Behind the spokes of a mower's drive wheel we need a cover for the hub and the axle seal. The rim has five windows, 72 degrees apart, open from radius 48 to 107 mm; the first is centred at about 87 degrees.

All sizes are from the wheel's axis. The cover is clamped between a steel hub flange, 56 mm across, and the moulded rim, whose clamping face is 47 mm across. Steel sleeves in the rim, 4.2 mm inside and 5.6 outside, carry the screws' clamp past the plastic to the cover. The hub's spigot, 23 mm in diameter, passes through it. Four M4 screws at radius 17.2 mm, at 45, 135, 225 and 315 degrees, hold the stack and carry up to 20 N m of drive torque. The rim's cavity is 246 mm across, and its ribs start 6 mm outboard of its own clamping face. Wet grass, grit and fertiliser reach it. We need 2,000 a year.

The piece sits in a screwed joint, so it should not creep: steel, not plastic. Should the clamp slip, even the whole drive torque would put only 20 / (4 × 0.0172) = 291 N on each hole edge, 3 mm thick, or 24 MPa.

At 150 mm across, the disc covers the windows from radius 48 to 75 and leaves the outer part open for mud to fall out. The bore is 23.4 mm, to drop over the spigot, and the screw holes are 4.5.

It is flat, so a laser cuts it without a die. Each window shows a group of three 4.5 mm holes, and a fine ring is engraved at radius 63.5. Tumbling breaks the edges, so that the powder coat holds on them. But the coat is plastic too, and must not lie in the screwed joint: the M4 screws stretch only about 0.01 mm over the sleeve and the disc, and a coat of 0.06 mm or more on each face can creep by that much and let the wheel work loose. So the disc is zinc-plated first, 0.008 mm thick, against rust, and masked for the powder round the bore, to 57 mm across on the hub's side and 48 on the rim's. The model below is the bare steel; a comment in it says where the zinc and the powder go.

CAD program (OpenSCAD, mm):

```openscad
// Wheel disc.

$fn = 96;

eps = 1;

function polar(r, degrees) = [r * cos(degrees), r * sin(degrees)];

HUB_D = 23;
HUB_SCREWS = [for (a = [45:90:315]) polar(17.2, a)];
DISC_D = 150;
DISC_THICK = 3;
DISC_RING = 63.5;
SPOKES = 5;
WINDOW_ANGLE = 87;
DISC_HOLES = [
    for (k = [0:SPOKES - 1], p = [[59.5, 0], [70, -10], [70, 10]])
        polar(p[0], WINDOW_ANGLE - 1 + p[1] + 72 * k)
];

// A cylinder along z.
module rod(d, z0, z1) {
    translate([0, 0, z0])
        cylinder(d = d, h = z1 - z0);
}

// Zinc-plated all over, 0.008 thick, then powder-coated outside the screwed joint: masked to 57 across at z = 0, the hub's side, and to 48 at z = 3, the rim's
module wheel_disc() {
    difference() {
        rod(DISC_D, 0, DISC_THICK, $fn = 360);
        rod(HUB_D + 0.4, -eps, DISC_THICK + eps);
        for (p = concat(DISC_HOLES, HUB_SCREWS))
            translate(p)
                rod(4.5, -eps, DISC_THICK + eps);
        rotate_extrude($fn = 360)
            translate([DISC_RING - 0.15, DISC_THICK - 0.3])
                square([0.3, 0.3 + eps]);
    }
}

wheel_disc();
```
